Design the fixed half of a knife disconnector's hinge. It takes 1000 A from two moving blades into a terminal bar.

The datum is the centre of a 48.2 × 6.2 mm slot, on the front face of the 6 mm bar; the slot runs along the bar. Behind the bar, the insulator has a groove 51 × 6.2 mm, 3.5 deep, widened at its middle to 16 × 12 mm, 2.5 deep.

An M6 pivot bolt crosses 44 mm in front of the datum. There, 830 N presses the 40 mm wide blades onto your part, with their inner faces 6 mm apart. Between them a 9 mm stop pin sits 22 mm from the pivot, towards the bar's inner end. It swings 48° outward, where your part must stop it against 68 Nm. A lever end sweeps past 31 mm from the pivot.

A 20 kA fault pushes 240 N sideways at the pivot. Indoor cabinet, 15,000 a year.

This part is conductor, bearing and end stop in one, so it is hard-drawn copper, which yields at about 250 MPa. It is pierced and blanked from 6 mm strip, then brazed into the bar, with its head cooled to stay hard, and tinned with it. The 51 mm root has 306 mm² before staking, or 3.3 A/mm².

A 48 mm tenon fills the slot and stands 3 mm out behind, to key into the insulator. Three lugs a side are staked down on the bar's front. Behind, only the middle 12 mm is riveted over, which leaves the rest of the seam open for brazing. Staking leaves scars 0.5 mm deep; there the fault gives 240 N × 43 mm / 223 mm³ = 46 MPa, to be proved by test because brazing softens the copper there.

The inner edge slopes back to clear the stop pin, then ends in a cradle of 4.5 mm radius under a hooked head. The pin brings 68 Nm / 22 mm = 3.1 kN. Even if only 5.1 mm of the hook took it all in shear, that is 101 MPa, against about 144 at yield. The head's corner is 29 mm from the pivot, inside the lever's sweep.

The model, in CadQuery:

```python
"""Hinge tongue."""

import math
import cadquery as cq

BOTH = (-1, 1)
BLOCK_FRONT = 56
BAR_T = 6
BAR_FRONT = BLOCK_FRONT + BAR_T
TONGUE_UP, TONGUE_T, TONGUE_ROOT, TONGUE_TIP, TONGUE_KINK, TONGUE_R = 47.5, 6, 51, 25, 12, 1.5
HINGE_H = 70
TENON_L = 48
KEY_H = 3
RIVET_L, RIVET_W, RIVET_H = 12, 9, 2  # only its middle is riveted over, so that the seam lies open
LUG_L, LUG_W, LUG_H, LUG_PITCH = 11, 2.5, 1, 18.5
SCAR_H, SCAR_DEPTH = 5, 0.5  # where the staking punch shaves each lug from the tongue
PIVOT, PIVOT_HOLE, SWING = cq.Vector(-TONGUE_UP, 106), 6.2, 48  # the swing gives a break of over 30 mm
STOP_ARM = 22
STOP_COLLAR = 9
PIVOT_H = PIVOT.y - BAR_FRONT
CRADLE = cq.Vector(STOP_ARM * math.cos(math.radians(SWING)),
                   STOP_ARM * math.sin(math.radians(SWING)) + PIVOT_H)  # the open stop


def tongue_outline():
    """The tongue's corners about the middle of its root; its head reaches over the stop pin."""
    root, tip, foot, tenon = TONGUE_ROOT / 2, TONGUE_TIP / 2, TENON_L / 2, BAR_T + KEY_H
    return [(-root, 0), (-foot, 0), (-foot, -tenon), (foot, -tenon), (foot, 0), (root, 0),
            (root, TONGUE_KINK), *HOOK, (-tip, HINGE_H), (-root, TONGUE_KINK)]


def rounded(x, y):
    """A tongue's corners above the bar are round, but for those that the cradle takes away."""
    return y > 1 and (cq.Vector(x, y) - CRADLE).Length > STOP_COLLAR


HOOK = [(STOP_ARM - STOP_COLLAR / 2 - 0.5, PIVOT_H), (CRADLE.x - STOP_COLLAR / 2 + 0.4, CRADLE.y - 1.5),
        (CRADLE.x, CRADLE.y), (CRADLE.x, HINGE_H)]  # clear of the stop pin's path, into the cradle and over it


def tongue_plate():
    plate = (
        cq.Workplane("XY")
        .polyline(tongue_outline()).close()
        .extrude(TONGUE_T / 2, both=True)
        .edges("|Z").filter(lambda e: rounded(e.Center().x, e.Center().y))
        .fillet(TONGUE_R)
    )
    holes = (
        cq.Workplane("XY")
        .moveTo(0, PIVOT_H).circle(PIVOT_HOLE / 2)
        .moveTo(CRADLE.x, CRADLE.y).circle(STOP_COLLAR / 2)
        .extrude(TONGUE_T, both=True)
    )
    return plate.cut(holes)


lugs = (
    cq.Workplane("XY", origin=(0, LUG_H / 2, 0))
    .rarray(LUG_PITCH, 1, 3, 1)
    .box(LUG_L, LUG_H, TONGUE_T + 2 * LUG_W)
    .edges("|X and >Y").chamfer(LUG_H / 2)
)
tongue = tongue_plate().union(lugs)

for s in BOTH:
    scars = (
        cq.Workplane("XY", origin=(0, LUG_H + SCAR_H / 2, s * TONGUE_T / 2))
        .rarray(LUG_PITCH, 1, 3, 1)
        .box(LUG_L, SCAR_H, 2 * SCAR_DEPTH)
    )
    tongue = tongue.cut(scars)

notch = cq.Workplane("XY", origin=(0, -BAR_T - KEY_H / 2, 0)).box(RIVET_L, KEY_H, TONGUE_T)
rivet = cq.Workplane("XY", origin=(0, -BAR_T - RIVET_H / 2, 0)).box(RIVET_L, RIVET_H, RIVET_W)

result = tongue.cut(notch).union(rivet)
```
